Each string of a banjo ends in a wire loop, which hooks over a small peg on the tailpiece.

- The peg stands on a brass plate 2 mm thick, which may be drilled.
- String pull: up to 72 N, parallel to the plate. Strings are 0.25 to 0.58 mm thick, and their loops slip over a head of up to 4.5 mm.
- The loop must stay on while the string is slack, and come off by hand.
- A lid closes 7.5 mm above the plate.
- A metal hoop passes 1 mm below the plate, so nothing may stick out underneath.
- The peg must not turn or loosen over years of string changes.
- Five to an instrument, 10,000 a year.

A spool shape keeps a slack loop in place: a 2 mm neck, 1.2 mm wide, between a collar and a head of 3.8 mm. The head is small enough for the loop to pass. The peg stands 3 mm above the plate, well under the lid.

Below the collar a 2.56 mm shank is pressed into a 2.5 mm hole, and a knurl on it bites against turning. It is 2 mm long and ends flush with the plate's underside, clear of the hoop. A chamfer starts it in the hole.

The loop pulls 1.4 mm above the plate. At the plate the shank sees 72 x 1.4/1.65 mm³ = 61 MPa; the neck, with a lever of 0.6 mm, sees 55 MPa. Free-cutting brass carries both easily. The pins are turned complete from 4 mm bar and parted off, quick work at 10,000 a year, then tumbled and plated with nickel and gold.

The part in OpenSCAD (millimetres):

```openscad
// String pin.

$fn = 96;

PIN_D = 2.5;
TAIL_T = 2;

// A section of [r, z] corners, revolved about z.
module turned(corners) {
    rotate_extrude()
        polygon(corners);
}

function string_pin_section() =
    let (r = PIN_D / 2 + 0.03)  // the knurl on its shank stands 0.1 higher
    [
        [0, -TAIL_T], [r - 0.2, -TAIL_T], [r, 0.4 - TAIL_T], [r, 0],
        [1.9, 0], [1.9, 0.8], [1, 0.8], [1, 2],
        [1.9, 2], [1.9, 3], [0, 3]
    ];

turned(string_pin_section());
```
